- Fixed half of a hinge on a table's side apron. The swinging half is a bracket that holds up a leaf.
- Datum: the hinge's upright axis, 9 mm outside the apron's face, and the underside of the table top.
- The bracket is 17 mm thick. Its two knuckles, rounded to 8.5 mm about the axis, lie 15.5 to 30 and 45.5 to 60 mm down. Its shoulders stand 10 mm from the axis.
- It swings from flat against the apron to a little past square, and must stop there.
- A steel pin, 6 x 70 mm, joins the halves.
- Load: 100 N down on the bracket's end, 140 mm from the axis.
- Room: 149 mm from the axis to the post on the fixed half's side; at least 19 mm from the apron to the hanging leaf.
- Needed: 120 a year.

The 100 N twists the hinge with 14 N m. Three knuckles 15 mm high, above, between and below the bracket's two, spread that over 60 mm: about 233 N on the top and bottom ones. Each stands 10 mm out from its root: 233 x 10 / 810 = 2.9 MPa, little for maple, which also wears well.

The rail is 18 mm thick, so it clears the leaf. Its knuckles are rounded about the axis, and their flat flanks stop the bracket's shoulders at 96 degrees.

The pin's hole is 6.1 mm wide and stops 5 mm short of the bottom. The pin drops in from above, and the table top shuts it in.

The rail runs 148.5 mm from the axis for a long glue face, with two countersunk screws through it into the apron. The sockets are routed on edge.

The model, in FreeCAD:

```python
"""Bracket rail. The fixed half of the wooden hinge: three knuckles about z."""

import FreeCAD as App
import Part
from FreeCAD import Vector

CASE_D = 390
POST = 46
SPAN = CASE_D - 2 * POST
END_PLAY = 0.5
BRACKET_RAIL_T = 18
BRACKET_H = 75
KNUCKLE = BRACKET_H / 5
SOCKET = 10
PIN_L = 70
PIN_HOLE = 6.1
BRACKET_SCREWS = [(y, -BRACKET_H / 2) for y in (40, 115)]
SCREW_4 = (4.5, 8.4, 2.8, 14)

r = BRACKET_RAIL_T / 2
end = SPAN / 2 - END_PLAY
nose = Part.Arc(Vector(-r, 0, 0), Vector(0, -r, 0), Vector(r, 0, 0)).toShape()
sides = Part.makePolygon(
    [Vector(r, 0, 0), Vector(r, end, 0), Vector(-r, end, 0), Vector(-r, 0, 0)]
)
profile = Part.Face(Part.Wire([nose] + sides.Edges))
part = profile.extrude(Vector(0, 0, -BRACKET_H))

# blind: the table's top shuts the pin in
pin_hole = Part.makeCylinder(PIN_HOLE / 2, PIN_L, Vector(0, 0, -PIN_L))
part = part.cut(pin_hole)

sockets = [
    Part.makeBox(
        2 * SOCKET, 2 * SOCKET, KNUCKLE, Vector(-SOCKET, -SOCKET, -(k + 1) * KNUCKLE)
    )
    for k in (1, 3)
]
for socket in sockets:
    part = part.cut(socket)

hole_d, head_d = SCREW_4[:2]
for y, z in BRACKET_SCREWS:
    face = Vector(r, y, z)
    inward = Vector(-1, 0, 0)
    part = part.cut(Part.makeCylinder(hole_d / 2, BRACKET_RAIL_T, face, inward))
    # 90 degree countersink
    part = part.cut(
        Part.makeCone(head_d / 2, hole_d / 2, (head_d - hole_d) / 2, face, inward)
    )

result = part.removeSplitter()
Part.show(result)
```
